Design the case that covers the gear motor and wiring of a grill's spit drive, 20,000 a year. Take the spit's axis in the plane of the case's open mouth as datum. A steel cover, 80.2 × 117.2 × 1 mm, centred 20 mm below the axis, closes the mouth flush. Three M4 screws pass through it at 30 mm left and right, 29 mm up, and on the centre line 68 mm down; they must bear reopening. The motor's can is 50 mm in diameter, centred 12.75 mm below the axis, and ends 50 mm behind the mouth. The back also takes a snap-in rocker switch (cut-out 13 × 19.2 mm, needing 29 mm behind the panel with its terminals) and a cord relief (12.8 mm hole with flats 11.5 mm apart). The case holds mains parts, may reach 60 °C, and can collect condensation.

Mains parts at 60 °C call for a flame-retardant plastic; PC-ABS V0 suits, injection moulded with a 2.5 mm wall.

The body is 83 × 120 mm and 40 mm deep at the bottom, where switch and cord relief sit side by side. That depth takes the switch's 29 mm and leaves about 10 mm to the cover. Only the part over the motor rises further, as a bevelled hump 63 mm deep, which clears the can's back by about 10 mm.

The cover lies in a 1 mm rebate with 0.2 mm of play, on a ledge. Three bosses take heat-set brass inserts, since threads cut in plastic would wear with reopening. Each boss is cored, and a 1 mm rib ties it to the wall.

Two notches in the lowest edge of the mouth let water out. They, the cut-outs and the bosses all lie along the mould's pull, so no slides are needed. The sides have 2° of draft.

The part in CadQuery (millimetres):

```python
"""Housing."""

from math import copysign, radians, sqrt, tan
import cadquery as cq

CASE_W, CASE_H, CASE_TOP, CASE_R, CASE_DRAFT = 83, 120, 40, 5, 2
CASE_Y = CASE_TOP - CASE_H / 2
BASE_DEPTH, CASE_DEPTH = 40, 63
FACE_W, FACE_SHOULDER, FACE_CROWN, FACE_BOTTOM, STEP_Y, EDGE_R = 54, 17, 26, -44, -51, 1.6
SWITCH_AT, SWITCH_HOLE = (22.5, -64), (13, 19.2)  # cut-out of a 21 x 15 snap-in rocker switch
RELIEF_AT = (-16.5, -64)
RELIEF_HOLE, RELIEF_FLATS = 12.8, 11.5  # double-D hole of a 1/2 inch strain relief bushing
CASE_WALL, CASE_LIP = 2.5, 1.2  # the cover lies in a rebate, on a ledge all round
DRAINS_AT, DRAIN_W, DRAIN_DEPTH = (-25, 25), 5, 3  # notches at the lowest edge of the mouth
CASE_SCREWS = [(-30, 29), (30, 29), (0, -68)]
BOSS_D, BOSS_BORE, BOSS_SEAT, BOSS_CORE, BOSS_DRAFT = 10, 5.6, 8, 5, 0.55  # for M4 x 8 heat-set inserts with a 6.3 knurl
RIB_T, RIB_L, RIB_Z = 1, 7, -3  # a rib ties each boss to the wall
COVER_T = 1


def case_form(inset=0):
    """The housing's outer body, or the room in it: a drafted box, a bevelled hump with an arched face, and the step."""
    slope, lean = 1.2 * inset, BASE_DEPTH * tan(radians(CASE_DRAFT))
    crease = BASE_DEPTH - inset * 0.3
    mouth, base = [
        rounded_rect(CASE_W - 2 * less, CASE_H - 2 * less, CASE_R - inset).moved(cq.Location((0, CASE_Y, -depth)))
        for depth, less in ((0, inset), (crease, inset + lean))
    ]
    half, bottom = FACE_W / 2 - slope / 2, CASE_TOP - CASE_H + lean + slope
    outline = (
        cq.Workplane()
        .moveTo(half, bottom)
        .lineTo(half, FACE_SHOULDER - slope / 2)
        .threePointArc((0, FACE_CROWN - slope / 2), (-half, FACE_SHOULDER - slope / 2))
        .lineTo(-half, bottom)
        .close()
        .val()
    )
    face = cq.Sketch().face(outline).vertices().fillet(CASE_R - inset).moved(cq.Location((0, 0, inset - CASE_DEPTH)))
    form = cq.Workplane().placeSketch(mouth, base, face).loft(ruled=True)

    rise = (FACE_BOTTOM - STEP_Y) / (CASE_DEPTH - BASE_DEPTH)
    floor, y = inset - BASE_DEPTH, STEP_Y + inset * (sqrt(1 + rise**2) - rise)
    step = (
        cq.Workplane("YZ")
        .polyline([(-CASE_H, floor), (-CASE_H, floor - CASE_DEPTH), (y + rise * CASE_DEPTH, floor - CASE_DEPTH), (y, floor)])
        .close()
        .extrude(CASE_W, both=True)
    )
    form = form.cut(step)

    def is_rounded(edge):
        """The level edges below the mouth, and the sloping ones beside the step."""
        centre = edge.Center()
        level = abs(edge.startPoint().z - edge.endPoint().z) < 1e-4
        return centre.z < -1 and (level or (centre.y < 0 and centre.z < floor))

    return form.edges().filter(is_rounded).fillet(EDGE_R - inset / 2)


def housing_room():
    """The inside: the room less three ribbed bosses, with the cover's rebate, two drains and the openings for switch and cord."""
    taper = CASE_DEPTH * tan(radians(BOSS_DRAFT))
    boss = turned([(BOSS_BORE, 0), (BOSS_D, 0), (BOSS_D + 2 * taper, -CASE_DEPTH), (BOSS_CORE - 2 * taper, -CASE_DEPTH - BOSS_SEAT), (BOSS_CORE, -BOSS_SEAT), (BOSS_BORE, -BOSS_SEAT)])
    room = case_form(CASE_WALL)
    for x, y in CASE_SCREWS:
        room = room.cut(boss.translate((x, y, -COVER_T)))
    for x, y in CASE_SCREWS:
        rib_y = y + copysign((BOSS_D + RIB_L) / 2 - RIB_T, y)
        room = room.cut(drafted_block((x, rib_y, RIB_Z), RIB_T, RIB_L, CASE_DEPTH, -BOSS_DRAFT))
    rebate = (
        cq.Workplane(origin=(0, CASE_Y, 0))
        .placeSketch(rounded_rect(CASE_W - 2 * CASE_LIP, CASE_H - 2 * CASE_LIP, CASE_R - CASE_LIP))
        .extrude(-COVER_T)
    )
    room = room.union(rebate)
    for x in DRAINS_AT:
        room = room.union(drafted_block((x, CASE_TOP - CASE_H, 0), DRAIN_W, 3 * CASE_WALL, DRAIN_DEPTH, 2 * CASE_DRAFT))
    switch = cq.Workplane(origin=(*SWITCH_AT, -BASE_DEPTH)).rect(*SWITCH_HOLE).extrude(CASE_WALL)
    relief = (
        cq.Workplane(origin=(*RELIEF_AT, -BASE_DEPTH))
        .placeSketch(two_flats(RELIEF_HOLE, RELIEF_FLATS))
        .extrude(CASE_WALL)
    )
    return room.union(switch).union(relief)


def rounded_rect(width, height, radius):
    return cq.Sketch().rect(width, height).vertices().fillet(radius)


def drafted_block(top, width, height, depth, draft):
    """A block going down from the centre of its top; it narrows with a positive draft."""
    less = 2 * depth * tan(radians(draft))
    return (
        cq.Workplane(origin=top)
        .rect(width, height)
        .workplane(offset=-depth)
        .rect(width - less, height - less)
        .loft(ruled=True)
    )


def two_flats(d, flats):
    return cq.Sketch().circle(d / 2).rect(flats, 2 * d, mode="i")


def turned(profile):
    """A solid of revolution about z from (diameter, z) corners."""
    return (
        cq.Workplane("XZ")
        .polyline([(d / 2, z) for d, z in profile])
        .close()
        .revolve(360, (0, 0, 0), (0, 1, 0))
    )


housing = case_form().cut(housing_room())

result = housing
```
